- Job: the low middle of a 380 kg robot's chassis. It stiffens the deck under 86 kg of batteries and carries the front bumper's mounts. The robot stands 2.25 m tall, so weight low down is welcome.
- Datum: x from the drive axle toward the tail, y from the centreline, z from the floor.
- Deck underside: z = 262.
- Side frames: inner faces at y = ±339, from x = -488 to -147 and z = 35 to 262.
- On the front face, x = -488: bumper switches M12 x 1 at y = ±299, z = 95; spring seat screws M8 x 10 at (y -294, z 118) and (294, 72); cover screws M6 at y = ±202, z = 75 and 185; two 12 mm bumper lugs at y = ±236 to ±297, z = 135 to 147; a shelf's flange at y = 280 to 339, z = 215 to 262.
- Load: up to 720 N of push through the bumper.
- Indoors; 200 a year.

The piece has to join two side frames, the deck and a front wall full of threads. One plate bent to a U does that with two bends and no corner welds: front wall, floor and rear wall, 341 long, 227 high and 678 wide.

I take 10 mm S235. The M8 x 10 seat screws then thread through the full wall, and the M12 x 1 switches get ten turns, so no nuts are needed behind. The plate also weighs about 757 x 678 x 10 mm x 7.85 g/cm3 = 40 kg, most of it close to the floor, which steadies a tall robot.

The inside bend radius is 16 mm. The blank is laser-cut, and the front wall's holes are drilled and tapped. The open ends take the side frames. The tub is then welded into the chassis and powder coated with it.

The part in FreeCAD (millimetres):

```python
"""Tub."""

import FreeCAD as App
import Part
from FreeCAD import Vector

X = Vector(1, 0, 0)
SIDES = (-1, 1)  # left, right
DECK_Z = 262
HALF = 346
TUB_FRONT, TUB_REAR, TUB_Z, TUB_T, TUB_R = -488, -147, 35, 10, 16
SKIRT_T = 2
FRAME_T = 5
TUB_HALF = HALF - SKIRT_T - FRAME_T
BUMPER_Z = 95
ROCKER_AT = (-548, 252)
PLUNGER_Y = 47
BUMPER_SPRING_AT = (42, -23)
BOX_SCREW_Y = 202
BOX_SCREW_Z = (75, 185)


def holes(d, depth, way, *starts):
    return [Part.makeCylinder(d / 2, depth, Vector(*start), way) for start in starts]


def block(inset, radius):
    """A block up to the deck, inset from the outside of the tub, with its two long bottom edges rounded."""
    bottom = TUB_Z + inset
    box = Part.makeBox(
        TUB_REAR - TUB_FRONT - 2 * inset, 2 * TUB_HALF, DECK_Z - bottom,
        Vector(TUB_FRONT + inset, -TUB_HALF, bottom),
    )
    edges = [e for e in box.Edges
             if abs(e.CenterOfMass.y) < 0.01 and abs(e.CenterOfMass.z - bottom) < 0.01]
    return box.makeFillet(radius, edges)


# the left rocker is turned over
SPRING_SEATS = [(TUB_FRONT, side * (ROCKER_AT[1] + BUMPER_SPRING_AT[0]), BUMPER_Z + side * BUMPER_SPRING_AT[1]) for side in SIDES]
BUMPER_SWITCHES = [(TUB_FRONT, side * (ROCKER_AT[1] + PLUNGER_Y), BUMPER_Z) for side in SIDES]

tub = block(0, TUB_R + TUB_T).cut(block(TUB_T, TUB_R))
tub = tub.cut(
    holes(8, TUB_T, X, *SPRING_SEATS)
    + holes(12, TUB_T, X, *BUMPER_SWITCHES)
    + holes(6, TUB_T, X, *[(TUB_FRONT, side * BOX_SCREW_Y, z) for side in SIDES for z in BOX_SCREW_Z])
)

result = tub.removeSplitter()
Part.show(result)
```
